A servo motor bends a robot's wrist through a spur pair, and this is the gear on the motor. Distances are in mm from the motor's mounting face, along its shaft.
- Shaft: Ø24 from a shoulder at 15 to its end at 50, with a key 8 wide and 28 long that stands 3 proud, and an M8 thread 19 deep in the end.
- An end washer Ø29 x 4 and an M8 x 45 screw hold the gear on.
- Mating wheel: module 2, 70 teeth, 20° pressure angle, from 61 to 77, on an axis 105 away.
- A larger wheel turns on that same axis, from 79 to 95. Its tips are 79 from the axis, and it can float 0.65 toward the motor.
- The gear goes in together with the motor, through a hole of Ø82 that is 101 deep.
- 35 N m peak, both ways, up to 4,000 rpm, in grease.
- 3,000 a year.

The wheel lies beyond the end of the motor's shaft, so this gear has to reach out to it. A hub of Ø38 runs from the shaft's shoulder at 15 to the teeth, which stand from 60 to 78. They are 1 mm wider than the wheel at each side, so small errors in length cost no contact. They can't be wider still: the larger wheel starts 1 mm beyond them, or 0.35 mm when it floats back, and its tips overlap theirs by 11 mm.

An axis distance of 105 with 70 teeth of module 2 leaves 35 teeth. Their tips measure 74 mm and pass the 82 mm hole with 4 mm all round. At 35 N m the tooth force is 35 / 0.035 = 1.0 kN, which is light for 16 mm of hardened tooth.

The 24 mm bore and its keyway run right through, so they can be cut in one pass. The end washer bears on the far face, and the screw still finds 13 mm of thread in the shaft. The gear is 16MnCr5, turned, hobbed, case-hardened and ground, because it reverses all day.

The model, in CadQuery:

```python
"""J5 pinion: the gear on the motor that bends the wrist.

z runs along the motor's shaft. The motor's mounting face is at z = 225, so the gear stands from 240 to 303.
"""

import math
import cadquery as cq


def polar(r, angle):
    return r * math.cos(math.radians(angle)), r * math.sin(math.radians(angle))


LEAD = 0.5  # chamfer of the turned corners
WRIST_MOTOR_FACE = 225
COLLAR, SHAFT = 15, 24  # of the wrist motor
KEY_WIDTH, KEY_PROUD = 8, 3
KEY_ROOM = 0.3
SPUR = 2  # module of the wrist's spur gears
TEETH = 35
HUB = 38
J5_WHEEL_AT, WHEEL_FACE = 286, 16
BACKLASH = 0.12

back, start, end = WRIST_MOTOR_FACE + COLLAR, J5_WHEEL_AT - 1, J5_WHEEL_AT + WHEEL_FACE + 1


def flanks(module, teeth, backlash=BACKLASH, addendum=1):
    """Three points (radius, half the tooth's angle) up a 20 degree involute, and the root's radius."""
    pitch = module * teeth / 2
    base, root, top = pitch * math.cos(math.radians(20)), pitch - 1.25 * module, pitch + addendum * module
    involute = lambda r: math.tan(math.acos(base / r)) - math.acos(base / r)
    low = max(base, root)
    return [(r, math.degrees((math.pi * module / 2 - backlash) / (2 * pitch) + involute(pitch) - involute(r))) for r in (low, pitch, top)], root


# toothed rim
(low, middle, top), root = flanks(SPUR, TEETH)
outline = cq.Workplane("XY", origin=(0, 0, start)).moveTo(*polar(root, -low[1]))
for k in range(TEETH):
    turn = 360 * k / TEETH
    if k:
        outline = outline.lineTo(*polar(root, turn - low[1]))
    outline = (
        outline.lineTo(*polar(low[0], turn - low[1]))
        .threePointArc(polar(middle[0], turn - middle[1]), polar(top[0], turn - top[1]))
        .lineTo(*polar(top[0], turn + top[1]))
        .threePointArc(polar(middle[0], turn + middle[1]), polar(low[0], turn + low[1]))
        .lineTo(*polar(root, turn + low[1]))
    )
teeth = outline.close().extrude(end - start)

# hub
hub = (
    cq.Workplane("XY", origin=(0, 0, back))
    .circle(HUB / 2)
    .extrude(start - back)
    .faces("<Z")
    .edges()
    .chamfer(LEAD)
)

# bore, chamfered at both ends
r = SHAFT / 2
bore = (
    cq.Workplane("XZ")
    .polyline([(0, back), (r + LEAD, back), (r, back + LEAD), (r, end - LEAD), (r + LEAD, end), (0, end)])
    .close()
    .revolve(360, (0, 0), (0, 1))
)

# keyway
keyway = (
    cq.Workplane("XY", origin=(0, 0, back))
    .box(r + KEY_PROUD + KEY_ROOM, KEY_WIDTH, end - back, centered=(False, True, False))
)

result = teeth.union(hub).cut(bore).cut(keyway)
```
